Each leg of a small landing vehicle leans outward at 25° and pivots at its hip. This part holds it at that angle by tying it to a ring further in. The ring's top face is z = 0, with x outward from the vehicle's axis. The ring offers M4 threads at (93, 9) and (108.5, -9), and 4 mm dowels that stand 8 mm up at (93, -9) and (108.5, 9). A round cover rises from the ring at radius 87. The leg is an 18 mm square tube with a cross hole for an M4 bolt at x = 174.2, z = 5. A hard landing pulls outward at that bolt with 870 N. A foot dragged along the floor pushes sideways there with 700 N. Three a year.

The sideways push governs, not the pull. It puts 700 N × 73 mm = 51 N m on the root, which two M4 screws in clearance holes would hold only by friction. The two dowels take it instead. They stand 23.8 mm apart, so each carries up to about 2.4 kN, or 75 MPa on 8 mm of aluminium.

I mill it from 6061, 10 mm thick. The root is 27 mm wide and starts at x = 88.5, clear of the cover. The shank then tapers from 17 to 11 mm as the bending falls off. At its narrow end, 700 N × 34 mm gives about 118 MPa.

The outer end is a fork with an 18.3 mm gap and 4 mm cheeks, joined across the leg by the bolt. Both cheeks are drilled in one pass to keep the holes in line. A chamfer on the underside helps the leg in.

The model, in FreeCAD:

```python
"""Leg stay. Ties the leg's socket to the lower ring; two dowels keep it from slipping or turning there. x is the radius."""

import math
import FreeCAD as App
import Part
from FreeCAD import Vector

LOWER_Z = 368  # top of the lower ring
CLEAR = {2.5: 2.9, 3: 3.4, 4: 4.5, 5: 5.5, 6: 6.6}  # ISO 273 medium
STAY_LUG_W = 27
STAY_LUG_R = 113
LEG_SPLAY, HIP_R, HIP_Z = 25, 128, 472
SOCKET_W = 18
LEG_BOLT_HOLE, FORK_LEAD_IN = 4.1, 0.8
CLEVIS_W = 46
CHEEK = 4
CLEVIS_GAP = SOCKET_W + 0.3
STAY_T, STAY_START, STAY_SHANK, STAY_FLARE, STAY_BLEND = 10, 88.5, (17, 11), 5, 3.5  # the shank tapers from the root to the fork
STAY_RS, STAY_SIDE = (93, 108.5), 9  # two screws on one diagonal of the root, two dowels on the other
STAY_DOWEL, STAY_DOWEL_PLAY = (4, 16), 0.03  # ISO 2338; they take the pull and the twist of a foot that is dragged
KNEE = (HIP_Z - LOWER_Z - STAY_T / 2) / math.cos(math.radians(LEG_SPLAY))  # along the leg, hip to the stay's bolt
KNEE_R = HIP_R + KNEE * math.sin(math.radians(LEG_SPLAY))
STAY_THROAT, STAY_NOSE = 15, 8  # inside and outside of the bolt


def bore(shape, places, d, depth, way=Vector(0, 0, 1)):
    """Holes that start at places; way points out of them."""
    return shape.cut([Part.makeCylinder(d / 2, depth, p, -way) for p in places])


def hollow_corners(points):
    """The corners of a counterclockwise outline that a cutter can't leave sharp."""
    corners = zip([points[-1], *points[:-1]], points, [*points[1:], points[0]])
    return [p for a, p, b in corners if (p - a).cross(b - p).z < 0]


BACK = Vector(0, 1, 0)
STAY_SCREWS, STAY_DOWELS = ([Vector(r, s * side, STAY_T) for r, s in zip(STAY_RS, (1, -1))] for side in (STAY_SIDE, -STAY_SIDE))
STAY_HOLE = Vector(KNEE_R, CLEVIS_GAP / 2 + CHEEK, STAY_T / 2)

g, w, (root, neck) = CLEVIS_GAP / 2, STAY_LUG_W / 2, STAY_SHANK
throat = KNEE_R - STAY_THROAT
half = [(STAY_START, w), (STAY_LUG_R, w), (STAY_LUG_R + STAY_FLARE, root / 2), (throat - STAY_THROAT - CHEEK, neck / 2), (throat - CHEEK, g + CHEEK),
        (KNEE_R + STAY_NOSE, g + CHEEK), (KNEE_R + STAY_NOSE, g), (throat, g)]
plan = [Vector(x, -y, 0) for x, y in half] + [Vector(x, y, 0) for x, y in half[::-1]]
stay = Part.Face(Part.makePolygon(plan + [plan[0]])).extrude(Vector(0, 0, STAY_T))

hollow = [p + Vector(0, 0, STAY_T / 2) for p in hollow_corners(plan)]
stay = stay.makeFillet(STAY_BLEND, [e for e in stay.Edges if any(e.CenterOfMass.distanceToPoint(p) < 0.001 for p in hollow)])
stay = stay.makeChamfer(FORK_LEAD_IN, [e for e in stay.Edges if e.CenterOfMass.z < 0.001])

stay = bore(stay, STAY_SCREWS, CLEAR[4], STAY_T)
stay = bore(stay, STAY_DOWELS, STAY_DOWEL[0] + STAY_DOWEL_PLAY, STAY_T)
stay = bore(stay, [STAY_HOLE], LEG_BOLT_HOLE, CLEVIS_W, BACK)

result = stay
Part.show(result)
```
